A dry transformer stands on two feet, which run from front to back under its core. Measure from the middle of a foot's underside, with y along it.

- Below: rubber pads 60 mm square at y ±180. A steel bush, 20 mm outside, rises through each pad and the foot. The foot may touch only rubber there.
- On top of the foot's lower wall at each bush go a second pad, washers and an M12 bolt head, 21 mm high together. The pad and washers go in from front or rear, the bolt and a 25 mm socket from above.
- Above: two core clamps with flanges from y ±72 to ±127, held by M12 bolts at y ±107. The clamps may shift 2 mm along y as they are tightened.
- Load: up to 1,100 N at each lower pad.
- Surroundings: indoors, warm, constant hum.

The clamp bolts' nuts have to be held inside the foot, some 100 mm from its ends, so it is an open C rather than a tube. I make it from 4 mm S235, laser cut, bent and painted, 420 mm long to reach the far edges of both pads.

It is 50 mm high. That leaves 42 mm inside, twice the height of the bolt stack, so pad and washers slide in easily.

The weakest place is the root of the lower flange. A pad's 1,100 N acts 27 mm from the web, which makes 30 N·m. Spread over about 87 mm of flange, 4 mm thick, that is 232 mm³ and about 130 MPa, against a yield of 235.

The lower holes are 24 mm, 2 mm clear all round the bush, so hum doesn't get past the rubber. Above them, 26 mm holes let the bolt and socket through. The clamp bolts get slots 13.5 x 17.5 mm along y, so the clamps can close on the core before the foot is tightened.

CAD program (FreeCAD, mm):

```python
"""Foot."""

import FreeCAD as App
import Part
from FreeCAD import Vector

PLATE = 4
CLEAR = {3: 3.2, 4: 4.5, 5: 5.5, 6: 6.6, 8: 9, 10: 11, 12: 13.5}  # clearance holes
BASE_Y = 180
STACK = 140
LINER = 2
CLAMP_Y = STACK / 2 + LINER
FLANGE_HOLE = 35
TAKE_UP = 4
FOOT_L = 420
FOOT = 50
SOCKET_HOLE = 26
TUBE = (14, 20)
BOLT_Y = CLAMP_Y + FLANGE_HOLE


def round_bends(shape, x, radius):
    """Round the lengthwise edges at this x."""
    edges = [e for e in shape.Edges
             if abs(e.CenterOfMass.x - x) < 0.01 and abs(e.CenterOfMass.y) < 0.01]
    return shape.makeFillet(radius, edges)


def slot(y):
    """Cutter for a slot along Y through the top flange."""
    r, half = CLEAR[12] / 2, TAKE_UP / 2
    p1 = Vector(r, y - half, FOOT)
    p2 = Vector(r, y + half, FOOT)
    p3 = Vector(-r, y + half, FOOT)
    p4 = Vector(-r, y - half, FOOT)
    outline = Part.Wire([
        Part.LineSegment(p1, p2).toShape(),
        Part.Arc(p2, Vector(0, y + half + r, FOOT), p3).toShape(),
        Part.LineSegment(p3, p4).toShape(),
        Part.Arc(p4, Vector(0, y - half - r, FOOT), p1).toShape(),
    ])
    return Part.Face(outline).extrude(Vector(0, 0, -PLATE))


web, mid = -FOOT / 2 - PLATE, PLATE / 2
section = [
    (FOOT / 2, 0),
    (web - mid, 0),
    (web - mid, FOOT),
    (FOOT / 2 - 5, FOOT),
    (FOOT / 2 - 5, FOOT - PLATE),
    (web + mid, FOOT - PLATE),
    (web + mid, PLATE),
    (FOOT / 2, PLATE),
]
profile = Part.makePolygon([Vector(x, -FOOT_L / 2, z) for x, z in section + section[:1]])
foot = Part.Face(profile).extrude(Vector(0, FOOT_L, 0))
foot = round_bends(foot, web - mid, 2 * PLATE)
foot = round_bends(foot, web + mid, PLATE)

for side in (-1, 1):
    # way in for the base bolts and their socket
    foot = foot.cut(Part.makeCylinder(SOCKET_HOLE / 2, PLATE, Vector(0, side * BASE_Y, FOOT - PLATE)))
    # the slots let the clamps close on the yoke
    foot = foot.cut(slot(side * BOLT_Y))
    foot = foot.cut(Part.makeCylinder(TUBE[1] / 2 + 2, PLATE, Vector(0, side * BASE_Y, 0)))

result = foot
Part.show(result)
```
